Where each arm leaves a drone's central housing, the gap between the arm and the plastic canopy has to be closed against rain and dust. We need 600 of these closures a year.

Measure from the arm's axis. The arm's root has a round nose, 69 mm across, that runs outward from a flat shoulder. The closure goes over the nose and sits against the shoulder. The shoulder is at most 70 mm wide, and 84 mm high. A 5 mm plate lies above it and another below it, with their ends flush with the shoulder; there the upper plate is 95 mm wide and the lower one 100 mm. The lower plate is the housing's floor, so the closure has to seal against its end too. Beside the shoulder, between the plates, there is nothing behind the closure.

At the shoulder the canopy's inside is 110 mm wide at 48 mm below the axis and 98 mm wide at its top, 55 mm above the axis. The top corners are rounded to about 8 mm. Going outward, the inside narrows by 0.9 mm for every millimetre.

The canopy is lowered from above, after the closure is in place, and comes off for service. It is thin, so it mustn't be pushed out of shape. There is no other load.

Only something soft can follow a tapering canopy that comes down from above. I use closed-cell foam, which doesn't soak up water, laser-cut from 6 mm sheet and bonded to the shoulder and to the lower plate's end.

The outline is 109 mm wide at the foot and 97 mm at the top. At the shoulder that is half a millimetre short of the canopy on each side, so the skirt starts over it easily. At the outer face, 6 mm further out, the canopy has narrowed by about 5 mm and squeezes the foam by some 2 mm a side. That edge makes the seal. Beside the shoulder the foam can also bend back toward the housing, but it would have to give way by nearly 5 mm before it left the canopy.

The top stands 56 mm above the axis, so the canopy's roof presses it down by about 1 mm. Its corners are rounded to 10 mm.

The hole is 68 mm, 1 mm under the nose, so the foam stretches on and seals there as well.

The model, in CadQuery:

```python
"""Arm seal. It closes the canopy's lobe round the root block's nose; y is up."""

import cadquery as cq

HUB_GAP, PLATE_T = 84, 5
HUB_OUT = HUB_GAP / 2 + PLATE_T
HUB_SEAL_T = 6
ARM_SEAL_W = (109, 97)                          # at its foot and at its top
NOSE_D = 69
DECK_Z = 57
DECK_ROUND = 10

(foot, top), low, high = ARM_SEAL_W, -HUB_OUT - 1, DECK_Z - 1
seal = (
    cq.Workplane("XY")
    .polyline([(-foot / 2, low), (foot / 2, low), (top / 2, high), (-top / 2, high)])
    .close()
    .extrude(HUB_SEAL_T)
    .edges("|Z and >Y")
    .fillet(DECK_ROUND)
    .faces(">Z")
    .workplane(origin=(0, 0, 0))
    .hole(NOSE_D - 1)
)

result = seal
```
